The disc carries torque and thrust from a motor's rotor to a lead screw on the same axis. Distances run rearward from the rotor's rear face.

- Rotor: centring bore 33.2, 1.4 deep, clear inside for 1.8; four M2.5 threads at 45° on a 38 mm circle.
- Lead screw, stainless 304: journal Ø5.52 × 3, shoulder at 3.4, pointing forward. It must run true and never come loose.
- A fixed tube, Ø19.99, ends at 4.2 and must not be touched.
- A polyurethane stop washer, Ø14 × 3 with an 8.25 bore, is held around the screw's root, its front face at 1.9. The nut runs against it.
- Room: the housing's floor is at 7.0.
- 0.75 N m peak, 315 N thrust, 3,025 rpm; little inertia wanted.
- 1,000 a year, replaced together with the screw.

The screw's seat reaches deeper than the end of the fixed tube, so the disc is a shallow pot that reaches round it. The pot's bore is 22 mm, 1 mm clear of the tube all round, and its floor stays 0.7 mm behind the tube's end.

Stainless 304 matches the screw, so the journal can be pressed into a 5.5 mm bore and laser welded from the rear. Pilot and bore are turned in one chucking, which centres the screw on the rotor. It doesn't keep the screw straight: a tilt of 0.01 mm over the 3 mm seat puts the tip of the 132.5 mm screw 0.44 mm off the axis. So the screw is straightened after welding, to 0.1 mm of run-out at its tip. The pilot is 33.18 mm, 0.02 mm under its bore.

The floor is 1.5 mm thick and leaves 0.6 mm to the housing. It carries the 315 N in bending, which needs a load test. An 8.4 mm boss lengthens the screw's seat to 3 mm; the washer is stretched over it by 0.15 mm.

Four milled ears, 1.5 mm thick, meet the rotor's threads and weigh less than a full rim.

The model, in build123d:

```python
"""Drive disc; z runs forward from its rear face, which lies 6.4 behind the rotor's rear face.

DISC_Z, SCREW_Z and BELL_Z (the rotor's rear face) count forward from the outside of the housing's bottom.
"""

import math
from build123d import *

EDGE = 0.3  # broken edges
DISC_Z = 1.4
SCREW_Z = 4.4
BELL_Z = 7.8
BELL_MOUTH = 33.2
EARS = 4
EAR_CIRCLE = 38
EAR_R = 2.6
EAR_ROOT_D = 35
EAR_FILLET = 3.5
DISC_WEB, DISC_POT_D, DISC_POT_BORE, DISC_EAR_T, DISC_HOLE = 1.5, 24.4, 22, 1.5, 2.7  # its pot reaches round the fixed tube's end
DISC_PILOT_D, DISC_PILOT_BORE, DISC_PILOT_L, DISC_BOSS_D = BELL_MOUTH - 0.02, 31, 1.1, 8.4
JOURNAL_BORE = 5.5


def polar(radius, angle):
    return radius * math.cos(math.radians(angle)), radius * math.sin(math.radians(angle))


def half_section(points):
    """A section through the z axis, from (diameter, height) points."""
    with BuildSketch(Plane.XZ, mode=Mode.PRIVATE) as section:
        Polygon(*[(d / 2, z) for d, z in points], align=None)
    return section.sketch


def rims(builder, *places):
    """The round edges at these (diameter, height) places."""
    return [e for e in builder.edges().filter_by(GeomType.CIRCLE) if any(abs(e.radius - d / 2) < 1e-3 and abs(e.arc_center.Z - z) < 1e-3 for d, z in places)]


EAR_HOLES = [polar(EAR_CIRCLE / 2, 45 + 360 / EARS * k) for k in range(EARS)]


def ears_outline():
    """Where rotor and drive disc are screwed together."""
    with BuildSketch(mode=Mode.PRIVATE) as ears:
        Circle(EAR_ROOT_D / 2)
        with PolarLocations(0, EARS // 2, 45, 180):
            SlotCenterToCenter(EAR_CIRCLE, 2 * EAR_R)
        offset(amount=EAR_FILLET)
        offset(amount=-EAR_FILLET)
    return ears.sketch


face, boss = BELL_Z - DISC_Z, SCREW_Z - DISC_Z
top = face + DISC_PILOT_L
with BuildPart() as disc:
    extrude(Pos(0, 0, face) * ears_outline(), DISC_EAR_T, dir=(0, 0, -1))
    revolve(half_section([(0, 0), (DISC_POT_D, 0), (DISC_POT_D, face), (DISC_PILOT_D, face), (DISC_PILOT_D, top), (0, top)]))
    revolve(half_section([(0, 0), (JOURNAL_BORE, 0), (JOURNAL_BORE, boss), (DISC_BOSS_D, boss), (DISC_BOSS_D, DISC_WEB), (DISC_POT_BORE, DISC_WEB),
                          (DISC_POT_BORE, face), (DISC_PILOT_BORE, face), (DISC_PILOT_BORE, top), (0, top)]), mode=Mode.SUBTRACT)
    chamfer(rims(disc, (DISC_PILOT_D, top)), EDGE)
    with Locations(*EAR_HOLES):
        Hole(DISC_HOLE / 2)

result = disc.part
```
